Drive-end wall of a servo motor: it carries the front bearing and bolts to the machine. Positions run rearward from the mounting face.

- Machine: 70 mm square, pilot 60 j6 x 2.5, four M5 screws on a 75 circle at 45°.
- Housing: starts at 9, bore 61, sealed by a 1.5 mm O-ring. Its 2.5 mm dowel stands 4.5 proud at radius 35, 242°.
- Four M4 tie screws at radius 35, at 30° and every 90°; heads 7 x 4, below the face.
- Bearing 35 x 11, free to slide, from 9.5. Ahead of it a 1.5 mm wave spring and a 0.2 mm steel shim, 25 to 34.9 across.
- Shaft seal 24 x 5, changed from outside, on a 15 mm shaft.
- Stator resin from 17.5, or from 21 inside a 44 circle.

It bears 300 N radially and 8.2 N m. Pilot and bearing agree within 0.02. Washdown; 10,000 a year.

The fits need turning, but most of the shape only has to be light and stiff, and 10,000 a year pays for a die. So it's die-cast in A380 and turned from both sides.

Between the 40.5 mm hub and the spigot, the die takes out eight pockets, down to a 3 mm skin behind the pilot. Eight ribs, 2 mm at their tops, carry the bearing's load outward. A narrow moat round the seal's sleeve avoids a thick lump there; the steel shim bridges it under the wave spring.

The bearing's seat is 35.02, so the ring can slide. It ends at 19.5, 1.5 short of the resin. The seal stops on a shoulder at 6.8, with a chamfered way in.

The O-ring's groove is 1.2 deep for a 1.5 cord, a 20% squeeze. The tie screws' sinks are 4.4 deep, so their heads lie 0.4 under the face. The dowel's hole is 2.6, 6 deep.

The part in build123d (millimetres):

```python
"""Front shield."""

from functools import cache
from math import cos, radians, sin, tan
from build123d import *

FLANGE, FLANGE_T, CORNER_R = 70, 9, 6
PILOT_D, PILOT_H = 60, 2.5
BOLT_CIRCLE, BOLT_HOLE = 75, 5.8
TIE_CIRCLE = 70
TIE_ANGLE = 30
TIE_HOLE, TIE_SINK_D, TIE_SINK = 4.4, 7.8, 4.4
FRONT_SEAT = 61
DOWEL_ANGLE = 242
DOWEL_HOLE = 2.6
DOWEL_DEPTH = 6
SLIP = 0.02
FLOAT_FIT = 0.02
EDGE, BREAK, STOCK = 0.5, 0.3, 0.5
FLANGE_DRAFT = 1
BOSS_DRAFT = 2
SPIGOT_H, SPIGOT_WALL = 4, 2.5
GLAND_W = 2
GLAND_DEPTH = 1.2
GLAND_LAND = 0.6
FRONT_BEARING, FRONT_BEARING_Z = (15, 35, 11, 21.4), 9.5
SPRING_H = 1.5
SHIM_T = 0.2
SPRING_SEAT = FRONT_BEARING_Z - SPRING_H - SHIM_T
SEAL_D = 24
SEAL_STOP_D = 20
SEAL_STOP_T = 1
BORE_LEAD = (0.3, 0.9)
SEAL_STOP = SPRING_SEAT - SEAL_STOP_T
FRONT_HUB_D, FRONT_HUB_END, FRONT_WEB, FRONT_RIBS, RIB_T, RIB_TOP = 40.5, 19.5, 0.5, 8, 2, 9
MOAT_R, MOAT_W, MOAT_FLOOR, CORED_D = 14.55, 1.8, 2.5, 4.4
MIN = (Align.CENTER, Align.CENTER, Align.MIN)


def polar(r, angle):
    return r * cos(radians(angle)), r * sin(radians(angle))


def turned(point, angle):
    c, s = polar(1, angle)
    return point[0] * c - point[1] * s, point[0] * s + point[1] * c


def lean(height, angle):
    return height * tan(radians(angle))


BOLTS = [polar(BOLT_CIRCLE / 2, 45 + 90 * k) for k in range(4)]
TIES = [polar(TIE_CIRCLE / 2, TIE_ANGLE + 90 * k) for k in range(4)]
DOWEL = polar(TIE_CIRCLE / 2, DOWEL_ANGLE)


def outline(corners, plane=Plane.XY):
    """A closed sketch through corners (x, y) or (x, y, radius)."""
    with BuildSketch(plane) as sketch:
        Polygon(*[c[:2] for c in corners], align=None)
        for radius in {c[2] for c in corners if len(c) > 2}:
            spots = [Vector(*c[:2]) for c in corners if c[2:] == (radius,)]
            fillet([v for v in sketch.vertices() if any((Vector(v) - s).length < 1e-4 for s in spots)], radius)
    return sketch.sketch


def half_section(*corners):
    """The sketch of a round piece, through corners (radius, z)."""
    return outline(corners, Plane.XZ)


def rounded_square(size, z, radius=None):
    """A section of the body; its corners keep the flange's centres unless a radius is given."""
    with BuildSketch(Plane.XY.offset(z)) as sketch:
        RectangleRounded(size, size, radius or CORNER_R - (FLANGE - size) / 2)
    return sketch.sketch


def drilled_hole(d, depth):
    """A blind hole, down from z = 0, with the drill's point."""
    with BuildPart() as hole:
        revolve(half_section((0, 0), (d / 2, 0), (d / 2, -depth), (0, -depth - lean(d / 2, 31))))
    return hole.part


def spigot_outside(seat, face, way):
    """Corners of a spigot from its root on the joint face to its tip, with the O-ring's groove."""
    r = (seat - SLIP) / 2
    steps = [(r, 0), (r, GLAND_LAND), (seat / 2 - GLAND_DEPTH, GLAND_LAND), (seat / 2 - GLAND_DEPTH, GLAND_LAND + GLAND_W),
             (r, GLAND_LAND + GLAND_W), (r, SPIGOT_H - EDGE), (r - EDGE, SPIGOT_H)]
    return [(x, face + way * z) for x, z in steps]


def front_pocket(inner, outer, top):
    """What the die takes out between two ribs of the front shield; inner and outer are its radii at z = top."""
    with BuildPart() as pocket:
        with BuildSketch(Plane.XY.offset(top)) as sector:
            Polygon((0, 0), (FLANGE, 0), polar(FLANGE, 360 / FRONT_RIBS), align=None)
            Circle(outer, mode=Mode.INTERSECT)
            Circle(inner, mode=Mode.SUBTRACT)
            with PolarLocations(0, FRONT_RIBS):
                Rectangle(FLANGE, RIB_T, align=(Align.MIN, Align.CENTER), mode=Mode.SUBTRACT)
            fillet(sector.vertices(), 1.6)
        extrude(amount=FRONT_WEB - top, taper=BOSS_DRAFT)
        fillet(pocket.edges().group_by(Axis.Z)[0], 1.2)
    return pocket.part


@cache
def front_casting():
    """The front shield as it leaves the die, parted at the flange's rear face."""
    front, rear, tip = -PILOT_H - STOCK, FLANGE_T + STOCK, FLANGE_T + SPIGOT_H + STOCK
    spigot, wall, hub = FRONT_SEAT / 2 + STOCK, FRONT_SEAT / 2 - SPIGOT_WALL, FRONT_HUB_D / 2
    seat, seal, end = FRONT_BEARING[1] / 2 - STOCK, SEAL_D / 2 - STOCK, FRONT_HUB_END + STOCK
    with BuildPart() as casting:
        loft([rounded_square(FLANGE - 2 * lean(rear + STOCK, FLANGE_DRAFT), -STOCK), rounded_square(FLANGE, rear)])
        revolve(half_section((0, front), (PILOT_D / 2 + STOCK, front), (PILOT_D / 2 + STOCK + 0.2, -STOCK, 0.6), (spigot + 1.5, -STOCK),
                             (spigot + 1.5, rear), (spigot + 0.2, rear, 0.6), (spigot, tip), (hub + 1, tip), (hub + 1, end), (0, end)))
        # The room between hub and spigot: a ring down to the ribs, and a pocket between each two of them
        revolve(half_section((hub, end), (hub + lean(end - RIB_TOP, BOSS_DRAFT), RIB_TOP, 0.6),
                             (wall - lean(tip - RIB_TOP, BOSS_DRAFT), RIB_TOP, 0.6), (wall, tip), (wall, end)), mode=Mode.SUBTRACT)
        top = RIB_TOP + 1
        pocket = front_pocket(hub + lean(end - top, BOSS_DRAFT) + 0.1, wall - lean(tip - top, BOSS_DRAFT) - 0.1, top)
        with PolarLocations(0, FRONT_RIBS):
            add(pocket, mode=Mode.SUBTRACT)
        # Cored bores, which meet at the seal's shoulder, with a moat round the seal's sleeve
        floor, moat = SPRING_SEAT + STOCK, MOAT_W / 2 + lean(SPRING_SEAT - MOAT_FLOOR, BOSS_DRAFT)
        stop, eye = SEAL_STOP - STOCK, SEAL_STOP_D / 2 - STOCK
        revolve(half_section((0, front), (seal, front), (seal - lean(stop - front, BOSS_DRAFT), stop, 0.5), (eye - 0.1, stop), (eye, floor, 0.5),
                             (MOAT_R - moat, floor, 0.5), (MOAT_R - MOAT_W / 2, MOAT_FLOOR, 0.8), (MOAT_R + MOAT_W / 2, MOAT_FLOOR, 0.8),
                             (MOAT_R + moat, floor), (seat - lean(end - floor, BOSS_DRAFT), floor, 0.5), (seat, end), (0, end)), mode=Mode.SUBTRACT)
        # Cored holes: those that are drilled to size, and three blind ones that thin the flange
        blind = [turned(DOWEL, angle) for angle in (90, 180, 270)]
        for spots, d, bottom in ((BOLTS, BOLT_HOLE - 0.6, -STOCK), (TIES, TIE_HOLE - 0.6, -STOCK), (blind, CORED_D, 2),
                                 ([DOWEL], DOWEL_HOLE - 0.6, FLANGE_T - DOWEL_DEPTH)):
            with Locations(*[(x, y, bottom) for x, y in spots]):
                Cone(d / 2 - lean(rear - bottom, BOSS_DRAFT), d / 2, rear - bottom, align=MIN, mode=Mode.SUBTRACT)
    return casting.part


seat, seal, pilot, end = FRONT_BEARING[1] / 2 + FLOAT_FIT / 2, SEAL_D / 2, PILOT_D / 2, FRONT_HUB_END
with BuildPart() as shield:
    add(front_casting())
    # Turned from both sides: pilot and mounting face, joint face and spigot, bearing seat, seal bore and the shoulder between them
    revolve(half_section((seal + BORE_LEAD[0], -PILOT_H), (pilot - EDGE, -PILOT_H), (pilot, EDGE - PILOT_H), (pilot, 0), (FLANGE, 0), (FLANGE, FLANGE_T),
                         *spigot_outside(FRONT_SEAT, FLANGE_T, 1), (FRONT_HUB_D / 2 + 2, FLANGE_T + SPIGOT_H), (FRONT_HUB_D / 2 + 2, end),
                         (seat + EDGE, end), (seat, end - EDGE), (seat, SPRING_SEAT), (SEAL_STOP_D / 2, SPRING_SEAT), (SEAL_STOP_D / 2, SEAL_STOP),
                         (seal, SEAL_STOP), (seal, BORE_LEAD[1] - PILOT_H)), mode=Mode.INTERSECT)
    mounting_face = shield.faces().filter_by(Plane.XY).filter_by_position(Axis.Z, -0.1, 0.1)[0]
    chamfer(mounting_face.outer_wire().edges(), BREAK)
    with Locations(*BOLTS):
        Hole(BOLT_HOLE / 2)
    with Locations(*TIES):
        Hole(TIE_HOLE / 2)
        Cylinder(TIE_SINK_D / 2, TIE_SINK, align=MIN, mode=Mode.SUBTRACT)
    with Locations((*DOWEL, FLANGE_T)):
        add(drilled_hole(DOWEL_HOLE, DOWEL_DEPTH), mode=Mode.SUBTRACT)

result = shield.part
```
